- Ties the tops of a column's two uprights and carries the cap and the front covers.
- Datum: middle of the column, at the uprights' front face and the cap's underside; f forward, y sideways, d down.
- Uprights: 60 wide, centred on y ±244, M4 threads at y ±232 and ±256, d 52.
- Cap: rests at d 0, M4 at f 27, y ±154.
- Front covers: inner face at f 107, M4 at y ±100 and ±230, d 28.
- Through the cap hang a crank bush at f 32, y 0 (nut 24 across flats), a switch at f 36, y 50, and a lamp at f 36, y 76.
- An M8 sensor, 30 long, points forward to f 20 at y 0, d 13, and needs a mount.
- Side covers: inner faces at y ±274.
- Load: covers, and a hand leaning on the cap. 100 a year.

Three neighbours lie on three planes: uprights behind, cap above, covers in front. A channel folded from 2 mm 5052 sheet offers all three in one piece with two bends, and needs no tool.

It is 536 mm long, 6 mm short of the side covers at each end. The rear flange hangs 64 mm down, because the uprights' threads are at 52. The front one needs only 39.

The sheet is too thin for M4 threads, so six 5.4 mm holes take clinch nuts for the cap and the front covers. The middle window, 71 x 270, lets the bush, switch and lamp hang through. Two smaller windows lie outside it; the strips between carry the cap's nuts. An 8.4 mm hole in the rear flange holds the sensor between two nuts.

The model, in build123d:

```python
"""Head beam. x runs forward from the column's back and z up from the floor, so f = x - 64 and d = 1313.8 - z."""

from math import asin, atan2, cos, hypot, sin, tan
from build123d import *

SIDES = (1, -1)
AHEAD = (1, 0, 0)
LEFT = (0, 1, 0)
UP = (0, 0, 1)
CLEAR = {3: 3.4, 4: 4.5, 5: 5.5, 6: 6.6, 8: 9}
CLINCH_HOLE = 5.4
HALF = 274
LEG_TOP = 113
CROSS_W = 20
FRONT = 171
MID_W = 40
MID_FRONT = FRONT - CROSS_W + MID_W
RUNG_T = 4
POST = 60
POST_Y = HALF - POST / 2
POST_FRONT = RUNG_T + POST
HEAD_T, HEAD_HALF, HEAD_REAR_LOW, HEAD_FRONT_LOW = 2, 268, 1250, 1275
SKIN = 1.2
FOLD = 1.5
DECK_T = 3  # a deck at the front covers' foot; the two screws there miss this beam
DECK_TOP = LEG_TOP + DECK_T
PANEL_TOP = 1296
PANEL_TAB = (100, 40, 20)
CAP_TOP = 1315
SCREW_X = 96
LIFT_OFF = 8
LIFT_OFF_L = 30
HAND_BUSH = 20
CRANK_SWITCH_Z = 1301


def seats(way, points):
    """Places whose z points along way: where a screw's head bears, or a part stands."""
    return [Location(Plane(p, x_dir=UP if way[0] else AHEAD, z_dir=way)) for p in points]


CAP_TOP_SCREWS = seats(UP, [(91, s * 154, CAP_TOP) for s in SIDES])
HEAD_SCREWS = seats(AHEAD, [(POST_FRONT + HEAD_T, s * POST_Y + u, HEAD_REAR_LOW + 12) for s in SIDES for u in (-12, 12)])
PANEL_SCREWS = (seats(UP, [(MID_FRONT - 8, s * PANEL_TAB[0], DECK_TOP + SKIN) for s in SIDES])
                + seats(AHEAD, [(FRONT + SKIN, s * y, PANEL_TOP - 10) for y in (100, 230) for s in SIDES]))
CRANK_SWITCH_AT = seats(AHEAD, [(SCREW_X - HAND_BUSH / 2 - 2, 0, CRANK_SWITCH_Z)])[0]


def straights(circles, inset=0):
    """The straight from each circle of a contour to the next, moved inward by inset."""
    lines = []
    for (u0, v0, r0), (u1, v1, r1) in zip(circles, circles[1:] + circles[:1]):
        way = atan2(v1 - v0, u1 - u0) - asin((r1 - r0) / hypot(u1 - u0, v1 - v0))
        out = Vector(sin(way), -cos(way))
        lines.append((Vector(u0, v0) + out * (r0 - inset), Vector(u1, v1) + out * (r1 - inset)))
    return lines


def trace(circles, inset=0, span=None):
    """The edges of a contour, all round or from one (straight, share of it) to another."""
    lines, count = straights(circles, inset), len(circles)
    (first, lead), (last, tail) = span or ((0, 0), (count, 0))
    last += count * ((last, tail) <= (first, lead))
    edges = []
    for k in range(first, last + 1):
        (a, b), following = lines[k % count], lines[(k + 1) % count][0]
        start, end = a + (b - a) * (lead if k == first else 0), a + (b - a) * (tail if k == last else 1)
        if (end - start).length > 1e-6:
            edges.append(Edge.make_line(start, end))
        if k < last and (following - b).length > 1e-6:
            edges.append(Edge.make_tangent_arc(b, b - a, following))
    return edges


def contour(circles, inset=0):
    return Face(Wire(trace(circles, inset)))


def band(circles, outer, thickness, span):
    """The section of a sheet that follows part of a contour, its outside set in by outer."""
    a, b = trace(circles, outer, span), trace(circles, outer + thickness, span)
    return Face(Wire([*a, Edge.make_line(a[-1] @ 1, b[-1] @ 1), *b, Edge.make_line(b[0] @ 0, a[0] @ 0)]))


def corner(before, at, after, left, right):
    """The circle that rounds a corner: radius left where the line turns left, else right."""
    p = Vector(*at[:2])
    a, b = (p - Vector(*before[:2])).normalized(), (Vector(*after[:2]) - p).normalized()
    turn = atan2(a.cross(b).Z, a.dot(b))
    r = left if turn > 0 else -right
    centre = p - a * r * tan(turn / 2) + Vector(-a.Y, a.X) * r
    return centre.X, centre.Y, r


def outline(*corners):
    """A polygon whose corners (u, v) may have a radius (u, v, r)."""
    radii = [c[2] if len(c) > 2 else 0 for c in corners]
    return contour([corner(corners[k - 1], c, corners[(k + 1) % len(corners)], r, r) for k, (c, r) in enumerate(zip(corners, radii))])


def rectangle(u0, u1, v0, v1, r=0):
    return outline((u0, v0, r), (u1, v0, r), (u1, v1, r), (u0, v1, r))


def folded(points, thickness=SKIN, radius=FOLD):
    """The section of a bent sheet that lies to the left of a line of points; a third number is that bend's own radius."""
    radii = [p[2] if len(p) > 2 else radius for p in points[1:-1]]
    bends = [corner(a, b, c, r + thickness, r) for a, b, c, r in zip(points, points[1:], points[2:], radii)]
    return band([(*points[0], 0), *bends, (*points[-1], 0)], 0, thickness, ((0, 0), (len(bends), 1)))


def along_y(sketch, y0, y1, mode=Mode.ADD):
    extrude(Plane.XZ.offset(-y0) * sketch, y1 - y0, dir=LEFT, mode=mode)


def along_z(sketch, z0, z1, mode=Mode.ADD):
    extrude(Plane.XY.offset(z0) * sketch, z1 - z0, dir=UP, mode=mode)


def holes(places, diameter, depth, within=Location()):
    """Holes down from the places, which are given in the frame that the piece stands within."""
    with Locations(*[within.inverse() * at for at in places]):
        Cylinder(diameter / 2, depth, align=(Align.CENTER, Align.CENTER, Align.MAX), mode=Mode.SUBTRACT)


top = CAP_TOP - SKIN
with BuildPart() as part:
    along_y(folded([(FRONT, HEAD_FRONT_LOW), (FRONT, top), (POST_FRONT, top), (POST_FRONT, HEAD_REAR_LOW)], HEAD_T, HEAD_T), -HEAD_HALF, HEAD_HALF)
    for y0, y1 in ((-250, -175), (-135, 135), (175, 250)):
        along_z(rectangle(POST_FRONT + 16, FRONT - 20, y0, y1, 10), top - HEAD_T, top, Mode.SUBTRACT)
    holes(HEAD_SCREWS, CLEAR[4], HEAD_T)
    holes(PANEL_SCREWS + CAP_TOP_SCREWS, CLINCH_HOLE, 6)
    holes([CRANK_SWITCH_AT], LIFT_OFF + 0.4, LIFT_OFF_L)

result = part.part
```
